A lit hood over two work tables needs a level support for four LED boards, each 560 x 200 mm and 20 W, that shine down on an opal sheet whose top is at z 1,571 mm; 100 are needed a year. From the cabinet's middle, front face and floor, the boards are centred at x ±305 and y 55 and 390, each held at six points (0 and ±265 by ±50 from its centre), with its lead leaving 74 mm ahead of its centre. At z 1,628 the steel hood is 1,298 mm wide inside, its front face is at y -92 with 43 mm corners, a foot 40 mm wide stands inside each side from y 562, a monitor wall ends at z 1,625 below y 530, and two cameras look down at x ±215, y 220 through lenses 34 mm across that end at z 1,652 and see 18 degrees to each side.

A flat 2 mm steel sheet fills the hood at z 1,628 and is welded to its front and sides, so it also stiffens the hood. The boards hang below it, about 50 mm above the opal sheet, which lets the separate LEDs blend.

The laser cuts everything in one pass: 24 holes of 4.2 mm for clinched standoffs, four 25 mm holes for grommets round the leads, and two 60 mm holes for the cameras. A lens's view is at most 50 mm across at that height, so the holes' edges stay out of the picture.

The rear edge at y 560 is free. The sheet weighs 13 kg, enough to bend that edge more than 3 mm, so it will probably rest on the monitor wall. That does no harm to the light, and the cameras don't hang on this sheet.

CAD program (build123d, mm):

```python
"""Light carrier. Its underside is z = 0, which lies 1628 above the floor; x and y count from the cabinet's middle and front face."""

import math
from build123d import *

UP = (0, 0, 1)
LOW = (Align.CENTER, Align.CENTER, Align.MIN)
CUT = Mode.SUBTRACT
CLINCH = {3: 4.2, 4: 5.4, 5: 6.4}  # holes for self-clinching standoffs and nuts, which carry every thread in 2 mm sheet


def grid(xs, ys):
    return [(x, y) for x in xs for y in ys]


def both(half):
    return (-half, half)


SKIN = 2
CORNER_R = 45
CANOPY_X = 651
CARRIER_Z = 1628
CANOPY_Y = -105
CANOPY_Z = 1565
CANOPY_TILT = 10
POST = 40
POST_Y = 520
STATION_X, STATION_Y = 215, 220  # centres of the tables and cameras
LED_BOARDS = grid(both(305), (55, 390))
LED_LEAD = (0, 74)
LED_SCREWS = grid((-265, 0, 265), both(50))


def on_z(z, points, x=0, y=0):
    return [(x + u, y + v, z) for u, v in points]


def rods(d, points, way, length, mode=Mode.ADD):
    with Locations(*[Location(Plane(p, z_dir=way)) for p in points]):
        Cylinder(d / 2, length, align=LOW, mode=mode)


def holes(d, points, way, depth):
    rods(d, points, way, depth, CUT)


def canopy_front(z):
    """The inside of the canopy's leaning front at height z."""
    tilt = math.radians(CANOPY_TILT)
    return CANOPY_Y + (z - CANOPY_Z) * math.tan(tilt) + SKIN / math.cos(tilt)


def canopy_sheet(z, rear):
    """A level sheet of the size that fills the canopy at height z, drawn on z = 0."""
    with BuildSketch() as outline:
        with Locations((0, canopy_front(z + SKIN))):
            Rectangle(2 * (CANOPY_X - SKIN), rear - canopy_front(z + SKIN), align=(Align.CENTER, Align.MIN))
        fillet(outline.vertices().group_by(Axis.Y)[0], CORNER_R - 1)
    extrude(outline.sketch, amount=SKIN)


RUBBER_GROMMET_HOLE = 25  # hole in the panel

with BuildPart() as part:
    canopy_sheet(CARRIER_Z, POST_Y + POST)
    holes(60, on_z(0, grid(both(STATION_X), (STATION_Y,))), UP, SKIN)
    for x, y in LED_BOARDS:
        holes(CLINCH[3], on_z(0, LED_SCREWS, x, y), UP, SKIN)
        holes(RUBBER_GROMMET_HOLE, [(x + LED_LEAD[0], y - LED_LEAD[1], 0)], UP, SKIN)

result = part.part
```
